The white nose light of a toy quadcopter needs a window that spreads its light forward and to the sides, so the flier sees which way the craft points.

Datum: the front face of the LED's own flange, z forward along the LED. The LED is 3.0 mm across with a round dome that ends at z 4.2; it is glued into your part.

Two body shells close round the part from above and below. Together they leave an oval opening of 10.2 x 5.4 mm, and behind it a groove 12.2 x 6.0 mm that runs from z −0.1 to 1.2. No screws are available here. The guards normally meet a wall first, but the nose may be knocked in a fall. We build 100,000 craft a year with one each.

A clear part that may be knocked points to polycarbonate, injection moulded. Acrylic is as clear but cracks more easily.

The groove does the holding. A flange of 12 x 5.8 x 1.1 mm drops into it and is trapped when the shells close, with 0.1 mm of room at each side. The oval body, 10 x 5.2 mm, fills the opening with the same gap and stands 5.9 mm forward of the datum. It rounds off toward the tip, so light leaves sideways as well as ahead and no sharp corner sticks out.

The LED's seat is 3.2 mm across, which leaves 0.1 mm all round for glue. Its round end is 4.5 mm deep, 0.3 mm beyond the dome, with 1.4 mm of plastic in front. The mould parts at the flange, and a plain core pin forms the seat.

CAD program (CadQuery, mm):

```python
"""Nose lens."""

import cadquery as cq

GLUE_GAP = 0.1  # a side
LENS_W, LENS_H, LENS_BACK, LENS_TIP = 10, 5.2, 53.4, 59.3
LED_D = 3
LED_SEAT = LED_D + 2 * GLUE_GAP


def make_nose_lens():
    """Its axis is z, from the back of its flange."""
    tip = LENS_TIP - LENS_BACK
    sections = [
        cq.Workplane("XY", origin=(0, 0, z)).ellipse(size * LENS_W / 2, size * LENS_H / 2).val()
        for z, size in ((1.1, 1), (2.3, 0.99), (3.5, 0.97), (4.6, 0.87), (5.4, 0.66), (tip, 0.3))
    ]
    dome = cq.Workplane(obj=cq.Solid.makeLoft(sections))
    flange = cq.Workplane("XY").rect(LENS_W + 2, LENS_H + 0.6).extrude(1.1).edges("|Z").fillet(1)
    # seat for a 3 mm LED
    seat = cq.Workplane("XY").circle(LED_SEAT / 2).extrude(2.9)
    seat_end = cq.Workplane("XY", origin=(0, 0, 2.9)).sphere(LED_SEAT / 2)
    return flange.union(dome).cut(seat).cut(seat_end)


result = make_nose_lens()
```
